- Covers the open rear end of a robot's shoulder barrel, over a circuit board.
- Datum: the barrel's rear face, z = 0, with z pointing outward.
- The face is a ring, 94 mm outside and 80 inside.
- It has three M2.5 threads, 6 deep, at radius 43.5, at 0°, 120° and 240°.
- Wires cross the board and stand up to 5 mm out of the face.
- It comes off for service and moves with the arm. No load but an occasional bump.
- Dry, dusty air; in plain sight on a gloss black arm.
- 20 needed a year.

Twenty a year don't pay for a mould, and the cap is small and in plain sight. I print it in resin, which sands and paints well.

It is a shallow dome 11 mm high. The inside is 9 mm deep, so the wires keep about 4 mm of air. The top is 1.5 to 2 mm thick. Towards the rim the wall thickens to a solid ring 7 mm wide, which covers the barrel's face exactly and gives the screws something to clamp.

The screws bear on flats 3 mm above the face, cut into the dome's shoulder. An M2.5 x 8 then enters the barrel by 5 mm and stays off the end of the 6 mm thread. The dome curves down to the barrel's edge, so no step is left there to catch on things. The middle of the top is sunk by 0.5 mm.

CAD program (build123d, mm):

```python
"""Joint cap L. Closes a barrel over its drive board; z = 0 is the barrel's rear face."""

from dataclasses import dataclass, replace
from functools import cache
from build123d import *

CLEAR = {2: 2.4, 2.5: 2.9, 3: 3.4, 4: 4.5, 5: 5.5, 6: 6.6}
BORE_LEAD = 0.6


@dataclass(frozen=True)
class Module:
    """One size of hollow joint module. Its axis is z, its output face z = 0, and the motor lies below."""
    name: str
    gear: tuple  # strain wave size, ratio
    duty: tuple  # rated and peak N m, degrees a second
    ring_d: float  # reducer: outside, length, nose, bolt circle and holes of the fixed ring
    gear_len: float
    nose_d: float
    ring_pcd: float
    ring_holes: int
    out_d: float  # reducer output: pilot, thickness, bolt circle, thread, holes
    out_t: float
    out_pcd: float
    out_m: float
    out_holes: int
    dowel: tuple  # clocks the next link on the output
    wave_d: float  # wave generator
    wave_t: float
    stator_d: float  # frameless motor
    stator_len: float
    rotor_d: float
    case_d: float  # motor housing
    bearing: str
    shaft_d: float
    bearing_d: float
    shaft_bore: float
    tube_d: float  # centre tube
    tube_bore: float
    brake_d: float  # spring-applied brake: outside, length, N m
    brake_t: float
    brake_nm: float
    board: str
    seal_bore: float
    flange_d: float  # output flange of a roll joint, and the screws that draw the next link onto it: thread, count
    flange_m: float
    flange_screws: int
    barrel_r: float  # pitch joint: barrel radius, radius and height of its rear face, height of its cap, the module's output face
    rear_r: float
    rear_z: float
    cap_h: float
    out_z: float
    cheek_t: float  # cheek of the next link: thickness, height of its cover, centre and radius of its tail, cable ways
    cover_h: float
    tail_x: float
    tail_r: float
    way_d: float
    grams: tuple  # reducer ring, output, wave generator, stator, rotor, brake

    gear_back = property(lambda s: -s.gear_len)
    seat = property(lambda s: s.gear_back - SHIELD_RIM - HOUSING_RIM)
    floor = property(lambda s: s.gear_back - SHIELD_T - s.stator_len - 2 * STATOR_GAP)
    back = property(lambda s: s.floor - HOUSING_BACK)
    brake_back = property(lambda s: s.back - s.brake_t)
    board_z = property(lambda s: s.brake_back - HEAD_POST)
    throat_d = property(lambda s: s.case_d + 1)
    pilot_d = property(lambda s: s.seal_bore + 4)
    motor = property(lambda s: LARGE if s is WAIST else s)  # the size whose motor, brake and encoder it takes


LARGE = Module("L", (25, 120), (75, 110, 79), ring_d=85, gear_len=37, nose_d=72, ring_pcd=79, ring_holes=12,
               out_d=58, out_t=14, out_pcd=42, out_m=5, out_holes=6, dowel=(4, 10), wave_d=60, wave_t=10,
               stator_d=68, stator_len=22, rotor_d=40, case_d=72, bearing="6705", shaft_d=25, bearing_d=32, shaft_bore=16,
               tube_d=14, tube_bore=12, brake_d=53, brake_t=11, brake_nm=0.9, board="Drive board", seal_bore=67, flange_d=70, flange_m=5, flange_screws=6,
               barrel_r=52, rear_r=47, rear_z=-49, cap_h=11, out_z=40, cheek_t=14, cover_h=7, tail_x=72, tail_r=24, way_d=20, grams=(535, 390, 160, 260, 90, 130))
SMALL = Module("S", (17, 100), (15, 25, 180), ring_d=62, gear_len=26.5, nose_d=49, ring_pcd=56, ring_holes=6,
               out_d=37, out_t=9, out_pcd=29, out_m=4, out_holes=4, dowel=(3, 8), wave_d=41, wave_t=7,
               stator_d=45, stator_len=14, rotor_d=29, case_d=49, bearing="6702", shaft_d=15, bearing_d=21, shaft_bore=10,
               tube_d=9, tube_bore=7, brake_d=48, brake_t=8, brake_nm=0.22, board="Wrist board", seal_bore=47, flange_d=52, flange_m=4, flange_screws=4,
               barrel_r=34, rear_r=33, rear_z=-35.5, cap_h=10, out_z=28, cheek_t=7, cover_h=6, tail_x=56, tail_r=17, way_d=12, grams=(225, 118, 56, 68, 33, 78))
WAIST = replace(LARGE, name="XL", gear=(32, 120), duty=(75, 110, 60), ring_d=112, gear_len=43, nose_d=97, ring_pcd=105,
                out_d=76, out_t=16, out_pcd=58, out_m=6, wave_d=80, seal_bore=90, grams=(1150, 790, 330))
SHIELD_T, SHIELD_RIM, HOUSING_RIM, HOUSING_BACK, STATOR_GAP = 5, 2, 4.5, 6, 0.5
HEAD_POST = 4
CABLE_SCALLOP = 8
REAR_RIM = 7
HAND_CABLE_HOLE = 6
CAP_WALL, CAP_M, CAP_GRIP, CAP_NOZZLE = 2, 2.5, 3, (10, 5)
CUT = Mode.SUBTRACT


def half_section(contour):
    """The sketch of a turned piece from its (radius, z) corners; a third number is the radius of an arc to that corner."""
    with BuildSketch(Plane.XZ) as sketch:
        with BuildLine():
            for a, b in zip(contour, [*contour[1:], contour[0]]):
                RadiusArc(a[:2], b[:2], b[2]) if len(b) > 2 else Line(a[:2], b[:2])
        make_face()
    return sketch.sketch


@cache
def spun(*contour):
    with BuildPart() as body:
        revolve(half_section(contour), Axis.Z)
    return body.part


def peg(d, z0, z1):
    return spun((0, z0), (d / 2, z0), (d / 2, z1), (0, z1))


def led_in(d, z0, z1):
    """A bore with a lead-in at z1."""
    return spun((0, z0), (d / 2, z0), (d / 2, z1 - BORE_LEAD), (d / 2 + BORE_LEAD, z1), (0, z1))


def bolt_circle(pcd, count, z=0, start=None):
    start = 180 / count if start is None else start
    return [Rot(0, 0, start + 360 * k / count) * Pos(pcd / 2, 0, z) for k in range(count)]


def screw_wells(places, m, grip):
    """Wells in a printed cover, for screws whose heads bear at the places."""
    add([at * spun((0, -grip), (CLEAR[m] / 2, -grip), (CLEAR[m] / 2, 0), (m + 0.3, 0), (m + 0.3, 120), (0, 120)) for at in places], mode=CUT)


def cap_screws(s, z):
    return bolt_circle(2 * s.rear_r - REAR_RIM, 3, z, 0)


s = LARGE

r, high, inner = s.rear_r, s.cap_h, s.rear_r - REAR_RIM
with BuildPart() as cap:
    revolve(half_section([(inner, 0), (r, 0), (r - 14, high, -16), (r / 2 - 1, high), (r / 2 - 2, high - 0.5), (0, high - 0.5),
                          (0, high - CAP_WALL), (r - 14, high - CAP_WALL), (inner, high - CAP_WALL - 2.5)]), Axis.Z)
    screw_wells(cap_screws(s, CAP_GRIP), CAP_M, CAP_GRIP)
    if s is SMALL:  # a scallop for the leads, and the nozzle by which the hand's lead leaves
        add(Pos(-s.case_d / 2 - 1, 0, 0) * peg(CABLE_SCALLOP, 0, CAP_GRIP), mode=CUT)
        add(peg(CAP_NOZZLE[0], high - 1, high + CAP_NOZZLE[1]))
        add([led_in(HAND_CABLE_HOLE, 0, high + CAP_NOZZLE[1]), spun((0, 0), (5, 0), (5, high - CAP_WALL), (HAND_CABLE_HOLE / 2, high - 1), (0, high - 1))], mode=CUT)

result = cap.part
```
